We need the back half of a robot's head shell. The datum is the middle of the tilt axis. It meets the front half on the upright plane through that axis, where the head is about 206 mm wide and 121 mm high, centred 77 mm up. A plate inside the head has its rear face 41 mm ahead of the axis; M3 screws pass through it into the front half at 87 mm left and right, 56 and 106 mm up. Both halves close round two ears, whose necks are 37.6 mm across with a groove 7.4 mm wide, 83 mm up and centred 102.5 mm left and right. Below, the head nods 15° down and 20° up over a ball of 86 mm diameter. A lead climbs 22 mm behind the axis. The part is in full view, carries only itself and comes off for service. Sixty a year.

It must hold to a plate that lies 41 mm beyond its own edge, with no screws near the seam. Four pillars, 10 mm across, reach forward through the head to that plate. The screws go in from behind through 6.5 mm wells and bear on 4 mm of nylon. Their 3.6 mm holes leave room to line up the seam.

Pillars this long, inside a closed round shell with ear seats, would need a complicated mould. At 60 a year I sinter it in PA12, then sand and paint it.

The wall is 2.5 mm, and the back stands 58 mm behind the axis, well clear of the lead. A half collar below has an 89.5 mm bore centred on the ball, so a gap of 1 to 2 mm stays as the head nods. Ear seats 7 mm thick fit the grooves with 0.4 mm of play.

CAD program (CadQuery, mm):

```python
"""Head rear. Origin on the floor, under the middle of the tilt axis, which lies at z = 1256; the face looks toward -y."""

import math
import cadquery as cq

HEAD_Z, HEAD_WALL, HEAD_ROUND = 1333, 2.5, 6
HEAD_ROWS = [(-68, 206, 120, 26), (-40, 210, 124, 29), (-12, 209, 123, 32), (14, 203, 118, 36), (38, 184, 104, 38), (58, 140, 76, 30)]
HEAD_COLLAR, HEAD_COLLAR_Z, HEAD_HOLE = 97, 1262, 89.5
EAR_Z = 1339
EAR_X = 106
EAR_D = 54
EAR_HOLE = 38
EAR_SEAT = 7
HEAD_PLATE_Y = -44
HEAD_PLATE_T = 3
HEAD_SCREWS, HEAD_SCREW_HOLE = [(x, z) for x in (-87, 87) for z in (1312, 1362)], 3.6  # ISO 273 coarse
SIDES = (1, -1)


def across(y, z=0):
    """The upright plane at y, seen from the front."""
    return cq.Workplane("XZ", origin=(0, y, z))


def panel(size, plane):
    """A rectangle of width, height and corner radius."""
    w, h, r = size
    sketch = cq.Sketch().rect(w, h).vertices().fillet(r).reset()
    return sketch.wires().val().moved(plane.location)


def ear_rod(x, d, length):
    """A cylinder on the ear axis, from x along +x."""
    return cq.Workplane("YZ", origin=(x, 0, EAR_Z)).circle(d / 2).extrude(length)


def head_form(inset):
    rows = [
        panel(
            (w - 2 * inset, h - 2 * inset, r - inset),
            across(y - inset * max(y, 0) / HEAD_ROWS[-1][0], HEAD_Z).plane,
        )
        for y, w, h, r in HEAD_ROWS
    ]
    return cq.Workplane(obj=cq.Solid.makeLoft(rows))


def head_shell():
    """The head with its collar and ear seats."""
    room = head_form(HEAD_WALL)
    for side in SIDES:
        room = room.cut(ear_rod(side * (EAR_X - EAR_SEAT), EAR_HOLE + 10, side * 2 * EAR_SEAT))

    top = HEAD_Z - 25
    slant = math.hypot(2, top - HEAD_COLLAR_Z)
    collar = (
        cq.Workplane("XZ")
        .polyline([
            (0, HEAD_COLLAR_Z),
            (HEAD_COLLAR / 2 - 1.5, HEAD_COLLAR_Z),
            (HEAD_COLLAR / 2 + 1.5 * 2 / slant, HEAD_COLLAR_Z + 1.5 * (top - HEAD_COLLAR_Z) / slant),
            (HEAD_COLLAR / 2 + 2, top),
            (0, top),
        ])
        .close()
        .revolve(360, (0, 0, 0), (0, 1, 0))
    )
    collar_hole = (
        cq.Workplane("XY", origin=(0, 0, HEAD_COLLAR_Z))
        .circle(HEAD_HOLE / 2)
        .extrude(top - HEAD_COLLAR_Z)
    )
    return (
        head_form(0)
        .faces(">Y").edges().fillet(HEAD_ROUND)
        .union(collar)
        .union(ear_rod(-EAR_X, EAR_D + 2, 2 * EAR_X))
        .cut(room)
        .cut(collar_hole)
        .cut(ear_rod(-EAR_X, EAR_HOLE, 2 * EAR_X))
        .cut(ear_rod(EAR_SEAT - EAR_X, EAR_HOLE + 6, 2 * (EAR_X - EAR_SEAT)))
    )


HEAD_PLATE_BACK = HEAD_PLATE_Y + HEAD_PLATE_T
HEAD_SCREW_Y = HEAD_PLATE_BACK + 4

pillars = (
    across(HEAD_PLATE_BACK)
    .pushPoints(HEAD_SCREWS)
    .circle(10 / 2)
    .extrude(-100)
    .intersect(head_form(HEAD_WALL / 2))
)
front = across(0.1, HEAD_Z).rect(300, 300).extrude(100)
screw_holes = across(HEAD_PLATE_BACK).pushPoints(HEAD_SCREWS).circle(HEAD_SCREW_HOLE / 2).extrude(-5)
head_holes = across(HEAD_SCREW_Y).pushPoints(HEAD_SCREWS).circle(6.5 / 2).extrude(-100)

result = head_shell().cut(front).union(pillars).cut(screw_holes).cut(head_holes)
```
